Between the motor and the output wheel of a mower's gearbox lies one intermediate shaft. It takes its torque from a large wheel and drives the output wheel through a small pinion.

Positions along the axis, from the frame plate's inner face, outward positive:
- Two ball bearings, 12 mm bore and 8 mm wide: -51 to -43 and -6 to 2.
- First-stage wheel, 16 mm bore with 5 mm keyway: -42 to -27 over its hub.
- Output wheel: module 1.5, 72 teeth, profile shift -0.3, 20 degrees, at -26 to -8. Its axis is 65.25 mm away, and the ratio is 4.8.

Torque is 8.3 N m steady and 20 N m at peak, at 545 rpm, in grease. The drive reverses often. The yearly need is 600.

A ratio of 4.8 to 72 teeth means 15 teeth. A separate pinion that small would leave little metal round a keyed bore, so the teeth are cut on the shaft.

Fifteen teeth would be undercut, and a profile shift of +0.3 prevents that and matches the wheel's -0.3. The pinion is 20 mm wide against the wheel's 18, so the mesh stays full if the wheel sits a little off.

Its root circle, 19.65 mm, stands above the 16 mm seat beside it, which lets the hob run out freely. The pinion's end face is also the shoulder for the first wheel's hub.

At peak the teeth carry 20 N m / 11.25 mm = 1,780 N, and they reverse. Hence 16MnCr5, turned, key-seated and hobbed, then case-hardened 0.4 mm deep to 60 HRC over a tough core. The bearing journals and the wheel's seat are ground afterwards.

The model, in CadQuery:

```python
"""Countershaft. The second stage's pinion, cut on its shaft."""

import math
import cadquery as cq


def sin(degrees):
    return math.sin(math.radians(degrees))


def cos(degrees):
    return math.cos(math.radians(degrees))


def polar(radius, degrees):
    return radius * cos(degrees), radius * sin(degrees)


PRESS, GEAR_PRESS = 0.01, 0.03  # added to the diameter: k5 bearing journals; the first wheel's seat
SECOND = (1.5, 15, 72)
SHIFT, BACKLASH = 0.3, 0.1
CASE_FLOOR = -6
LID_BEARING = -43
PINION_Z = (-27, -7)
COUNTER_SEAT = 16
COUNTER_KEY = (COUNTER_SEAT, 5, 12, -35.5)
KEY_DEPTH = {5: 3, 6: 3.5, 4.76: 2.7}  # DIN 6885, and the 3/16 inch key


def turned(*profile):
    """A piece turned about z, from the corners (diameter, z) of its half section."""
    return cq.Workplane("XZ").polyline([(d / 2, z) for d, z in profile]).close().revolve(360, (0, 0), (0, 1))


def involute_teeth(plane, module, teeth, shift):
    """A spur gear's outline at 20 degrees, with a tooth on +x."""
    pitch = module * teeth / 2
    base, root, tip = pitch * cos(20), pitch - module * (1.25 - shift), pitch + module * (1 + shift)

    def half(r):
        involute = [math.tan(a) - a for a in (math.acos(base / max(r, base)), math.radians(20))]
        return math.degrees((module * (math.pi / 2 + 2 * shift * sin(20) / cos(20)) - BACKLASH) / (2 * pitch) + involute[1] - involute[0])

    start = max(base, root)
    middle = start + 0.4 * (tip - start)
    gear = plane.moveTo(*polar(root, -half(root)))
    for k in range(teeth):
        turn = 360 * k / teeth
        if k:
            gear = gear.lineTo(*polar(root, turn - half(root)))
        if root < base:
            gear = gear.lineTo(*polar(base, turn - half(base)))
        gear = (
            gear.threePointArc(polar(middle, turn - half(middle)), polar(tip, turn - half(tip)))
            .lineTo(*polar(tip, turn + half(tip)))
            .threePointArc(polar(middle, turn + half(middle)), polar(start, turn + half(start)))
        )
        if root < base:
            gear = gear.lineTo(*polar(root, turn + half(root)))
    return gear.close()


def key_seat(d, width, length, middle):
    """A round-ended key seat on the +x side of a shaft along z, sketched on its floor."""
    return cq.Workplane("YZ", origin=(d / 2 - KEY_DEPTH[width], 0, middle)).slot2D(length, width, 90)


COUNTER_ENDS = (LID_BEARING - 8, CASE_FLOOR + 8)
COUNTER_PROFILE = [
    (11, COUNTER_ENDS[0]),
    (12 + PRESS, COUNTER_ENDS[0] + 0.5),
    (12 + PRESS, LID_BEARING),
    (COUNTER_SEAT - 0.6, LID_BEARING),
    (COUNTER_SEAT + GEAR_PRESS, LID_BEARING + 0.5),
    (COUNTER_SEAT + GEAR_PRESS, PINION_Z[0]),
    (16, PINION_Z[1]),
    (16, CASE_FLOOR),
    (12 + PRESS, CASE_FLOOR),
    (12 + PRESS, COUNTER_ENDS[1] - 0.5),
    (11, COUNTER_ENDS[1]),
]

shaft = turned((0, COUNTER_ENDS[0]), *COUNTER_PROFILE, (0, COUNTER_ENDS[1]))
pinion = involute_teeth(cq.Workplane("XY", origin=(0, 0, PINION_Z[0])), *SECOND[:2], SHIFT).extrude(PINION_Z[1] - PINION_Z[0])

result = shaft.union(pinion).cut(key_seat(*COUNTER_KEY).extrude(4))
```
